A compliance notice has to stay with a servo that is too small to carry it. The only other place is its lead.

- Lead: a flat ribbon of three cores, each 1.0 mm across, so 3 x 1 mm in section.
- Print area: at least 700 mm² in all; both sides may be used.
- It goes on after the plug has been crimped, so it can't be threaded over the end.
- It must not slide off or cut the insulation, and the lead must still bend freely on either side.
- Dry use, ordinary handling.
- 200,000 a year.

Since the plug is already on, the notice has to wrap round the lead from the side. I use one strip of adhesive PET film, 0.1 mm thick and 10 mm wide, die-cut flat, laid under the ribbon, folded over it and closed on itself.

Each leg reaches 45 mm from the lead's middle. The printable faces are about 45 x 10 and 42 x 10 mm, or more than 850 mm² together. At 10 mm wide it stiffens only a short piece of lead.

The fold follows the outer core at a radius of 0.57 mm, so no crease presses on the insulation. The film then runs flat over the ribbon for 2.5 mm and ramps down at 35 degrees to meet the other leg. The adhesive therefore grips the ribbon as well as the film, which keeps the flag from sliding.

The part in OpenSCAD (millimetres):

```openscad
// Flag.

$fn = 96;

FILM = 0.1;
ADHESIVE = 0.02;
FLAG_L = 45;
FLAG_W = 10;
FLAG_RAMP = 35;
CORE_D = 1;

fold_r = (CORE_D + FILM) / 2 + ADHESIVE;
crease_r = 5 * FILM;
drop = 2 * fold_r - FILM - ADHESIVE;
slope = (drop - 2 * crease_r * (1 - cos(FLAG_RAMP))) / sin(FLAG_RAMP);
sleeve = 2.5 * CORE_D;
tail = FLAG_L + CORE_D - sleeve - 2 * crease_r * sin(FLAG_RAMP) - slope * cos(FLAG_RAMP);

// The flag's middle line from its lower tip: [straight before the fold, the fold's angle, its radius], and the last straight, tail.
folds = [
    [FLAG_L + CORE_D, 180, fold_r],
    [sleeve, FLAG_RAMP, crease_r],
    [slope, -FLAG_RAMP, crease_r]
];

function direction(angle) = [cos(angle), sin(angle)];

// One face of the film, out to the right of the middle line, from fold i on.
function face_points(out, here, heading = 0, i = 0) =
    i == len(folds) ? [here, here + tail * direction(heading)] :
    let (
        straight = folds[i][0],
        angle = folds[i][1],
        turn = sign(angle),
        radius = folds[i][2] + turn * out,
        centre = here + straight * direction(heading) + turn * radius * direction(heading + 90),
        steps = ceil($fn * abs(angle) / 360),
        arc = [for (k = [0 : steps])
            centre + turn * radius * direction(heading - 90 + angle * k / steps)]
    )
    concat(
        [here],
        [for (k = [0 : steps - 1]) arc[k]],
        face_points(out, arc[steps], heading + angle, i + 1)
    );

function film_face(out) = face_points(out, [-FLAG_L, -fold_r - out]);

module flag() {
    outer = film_face(FILM / 2);
    inner = film_face(-FILM / 2);
    rotate([90, 0, 0])
        linear_extrude(height = FLAG_W, center = true)
            polygon(concat(outer, [for (i = [len(inner) - 1 : -1 : 0]) inner[i]]));
}

flag();
```
